This part carries the guides, lever and magnet of a 0.1 mg balance. Millimetres: y back from the load's line, z up from the lower guide seats.

- Guide roots: screws at x ±26, y 77; seats at z 0 and 50, starting at y 74. The lower guide fills z 0 to 3.
- Each upper seat trims separately by hundredths: a screw at x ±33.5, y 76.5 presses it down with 56 N.
- Lever: z 34 to 40, y 6 to 102, 21 wide. Two 0.1 strips at x ±19 carry it from a face at y 14, bending at z 32; they must stay in tension. Their lower ends hold a bar screwed to the lever: x ±23, y 14 to 19.5, and z 24 to 30 where it reaches out beside the lever.
- Magnet cup: 42 across, y 58, z 12; M3 screws at x 0, y 51 and 65; shifts 0.7 for centring.
- Stop plate: face y 90, screws x ±18, z 26.
- Optics: x ±6.5, y 96; board: x ±20.5, y 103; both from z 10.
- Guard: x ±30, y 26, z 45.
- Probe, 3 x 26: under the cup.
- Base, which may strain: bosses at x ±31, y 85.5 and x 0, y 103.
- 3,000 yearly.

Joints between the guide seats and the lever's pivot could slip, so one piece of 6061 aluminium holds them all. It is sawn from bar and milled.

Only the foot, from y 74 to 108, touches the base. The 6 mm bed reaches forward from it with its underside at z 6, so strain in the base does not reach the strips and the lower guide has 3 mm of air above it.

In front, a wall with an 8 mm overhang carries the pivot strips. The lever hangs from it, which keeps them in tension. A 29 mm gap lets the lever through.

A 44 mm notch splits the top of the rear wall into two ears, each on a neck 16 mm wide and 1.4 mm thick, so each upper seat bends down alone. The 56 N acts 9.5 mm from the neck's far end: 56 x 9.5 / (16 x 1.4² / 6) = 102 MPa, well under yield.

The 56 N also lowers the upper guide's bend, at y 72, by about 0.08 mm. From seats milled at z 50, only slack screws would bring the guides back to parallel. The upper seats are therefore milled at z 50.08: the 56 N brings the bend down to z 50, and the screws can trim both ways from there.

The magnet's screw holes are 4.5 mm wide for M3 screws, which gives the cup its room to shift.

The part in build123d (millimetres):

```python
"""Cell frame."""

from math import radians, tan
from build123d import *

CELL_X, CELL_H, BED_Z, FOOT_Y, FOOT_H = 38, 50, (6, 12), 108, 10
STRIP_PITCH = 10
PIVOT_Y = 14
COIL_Y = 58
ANCHOR_Y = 74
WALL_Y = (82, 90)
PIVOT_X = 19
PIVOT_Z = 32
ANCHOR_X = 26
NOTCH_X = 22
GALLOWS_Y, GALLOWS_Z, GALLOWS_GAP = (22, 30), 45, 14.5  # the wall from whose overhang the lever hangs, and half its notch
ROOT_NECK = ANCHOR_Y - 2
NOTCH_FLOOR = PIVOT_Z - 2
HALF_PITCH = STRIP_PITCH / 2
CELL_SCREWS = [(-31, 85.5), (31, 85.5), (0, 103)]  # three points under the fixed end, so that no strain of the base reaches the flexures
CORNER_SCREWS = [(s * 33.5, ANCHOR_Y + 2.5) for s in (-1, 1)]
EAR_NECK, EAR_BIAS = 1.4, 0.08  # the upper seats are milled so much high, as their screws press the guide's bend down by it
EAR_TOP = CELL_H + EAR_BIAS
YOKE_SCREWS, YOKE_FLOAT = [(0, -7), (0, 7)], 4.5  # wide holes: the yoke is centred on the hung coil with three shims, then tightened
STOP_SCREWS = [(-18, 26), (18, 26)]
VANE_Y = 98
HOLDER_X = (4, 9)
HOLDER_SCREWS = [(s * sum(HOLDER_X) / 2, VANE_Y - 2) for s in (-1, 1)]
DETECTOR_AT = (0, 104)
DETECTOR_HOLES = [(-20.5, -1), (20.5, -1)]
GUARD_SCREWS = [(s * 30, sum(GALLOWS_Y) / 2) for s in (-1, 1)]
SENSOR_D = 3
SENSOR_DEPTH = 26
ON_END = (Align.CENTER, Align.CENTER, Align.MIN)
CUT = Mode.SUBTRACT


def pad(x0, x1, y0, y1, z0, z1, draft=0.0, mode=Mode.ADD, r=0.0, plane=Plane.XY):
    """A block or pocket that narrows by its draft from z0 to z1."""
    with BuildSketch(plane.offset(z0)) as base:
        with Locations(((x0 + x1) / 2, (y0 + y1) / 2)):
            RectangleRounded(abs(x1 - x0), abs(y1 - y0), r) if r else Rectangle(abs(x1 - x0), abs(y1 - y0))
    return extrude(base.sketch, z1 - z0, taper=draft, mode=mode)


def pins(places, d, z0, z1, draft=0.0, mode=Mode.ADD, plane=Plane.XY):
    """Round bosses or holes that narrow by their draft from z0 to z1."""
    tip, start = d / 2 - abs(z1 - z0) * tan(radians(draft)), plane.offset(z0)
    turn = (0, 0, 0) if z1 > z0 else (180, 0, 0)
    with Locations(*[start * Pos(x, y) for x, y in places]):
        if draft:
            Cone(d / 2, tip, abs(z1 - z0), rotation=turn, align=ON_END, mode=mode)
        else:
            Cylinder(d / 2, abs(z1 - z0), rotation=turn, align=ON_END, mode=mode)


def tapped(places, d, pitch, z0, z1, plane=Plane.XY):
    """Blind threads from z0 to z1, drilled three pitches deeper."""
    pins(places, d, z0, z1, mode=CUT, plane=plane)
    pins(places, d - pitch, z0, z1 + 3 * pitch * (1 if z1 > z0 else -1), mode=CUT, plane=plane)


def facing(y):
    """The upright plane at y: its x and y are the piece's x and z, and it looks toward -y."""
    return Plane.XZ.offset(-y)


FRAME_SECTION = [(GALLOWS_Y[0], BED_Z[0]), (ANCHOR_Y, BED_Z[0]), (ANCHOR_Y, 0), (FOOT_Y, 0), (FOOT_Y, FOOT_H), (WALL_Y[1], FOOT_H),
                 (WALL_Y[1], EAR_TOP), (ANCHOR_Y, EAR_TOP), (ANCHOR_Y, CELL_H - 5), (WALL_Y[0], CELL_H - 5),
                 (WALL_Y[0], EAR_TOP - EAR_NECK), (WALL_Y[0] + 4, EAR_TOP - EAR_NECK), (WALL_Y[0] + 4, CELL_H - 9),
                 (ANCHOR_Y, CELL_H - 9), (ANCHOR_Y, CELL_H - 15), (WALL_Y[0], CELL_H - 15), (WALL_Y[0], BED_Z[1]), (GALLOWS_Y[1], BED_Z[1]),
                 (GALLOWS_Y[1], GALLOWS_Z), (PIVOT_Y, GALLOWS_Z), (PIVOT_Y, PIVOT_Z + 2), (GALLOWS_Y[0], PIVOT_Z + 2)]
ANCHORS = [(s * ANCHOR_X, ROOT_NECK + HALF_PITCH) for s in (-1, 1)]
PIVOT_HOLES, BAR_HOLES = [[(s * PIVOT_X, PIVOT_Z + dz) for s in (-1, 1)] for dz in (HALF_PITCH, -HALF_PITCH)]
YOKE_HOLES = [(x, COIL_Y + y) for x, y in YOKE_SCREWS]
DETECTOR_SCREWS = [(x, DETECTOR_AT[1] + y) for x, y in DETECTOR_HOLES]
SENSOR_AT = (COIL_Y, sum(BED_Z) / 2)

with BuildPart() as frame:
    with BuildSketch(Plane.YZ):
        Polygon(*FRAME_SECTION, align=None)
    extrude(amount=CELL_X, both=True)
    pad(-NOTCH_X, NOTCH_X, ANCHOR_Y - 1, WALL_Y[1] + 1, NOTCH_FLOOR, EAR_TOP, mode=CUT)
    pad(-GALLOWS_GAP, GALLOWS_GAP, PIVOT_Y - 1, GALLOWS_Y[1] + 1, NOTCH_FLOOR, CELL_H, mode=CUT)
    pins(ANCHORS, 2.5, CELL_H - 5, EAR_TOP, mode=CUT)
    tapped(ANCHORS, 2.5, 0.45, 0, 5.5)
    tapped(GUARD_SCREWS, 2.5, 0.45, GALLOWS_Z, GALLOWS_Z - 5.5)
    pins(CORNER_SCREWS, 2.9, CELL_H - 5, EAR_TOP, mode=CUT)
    pins(CORNER_SCREWS, 2.5, CELL_H - 15, CELL_H - 9, mode=CUT)
    tapped(CELL_SCREWS[:2], 4, 0.7, 0, 8)
    pins(CELL_SCREWS[2:], 4, 0, FOOT_H, mode=CUT)
    pins(YOKE_HOLES, YOKE_FLOAT, *BED_Z, mode=CUT)
    pins(DETECTOR_SCREWS, 2.5, 0, FOOT_H, mode=CUT)
    pins(HOLDER_SCREWS, 2.9, 0, FOOT_H, mode=CUT)
    tapped(PIVOT_HOLES, 2.5, 0.45, 0, -5.5, facing(PIVOT_Y))
    pins(STOP_SCREWS, 2.5, 0, 8, mode=CUT, plane=facing(WALL_Y[1]))
    pins([SENSOR_AT], SENSOR_D + 0.1, CELL_X, CELL_X - SENSOR_DEPTH, mode=CUT, plane=Plane.YZ)

result = frame.part
```
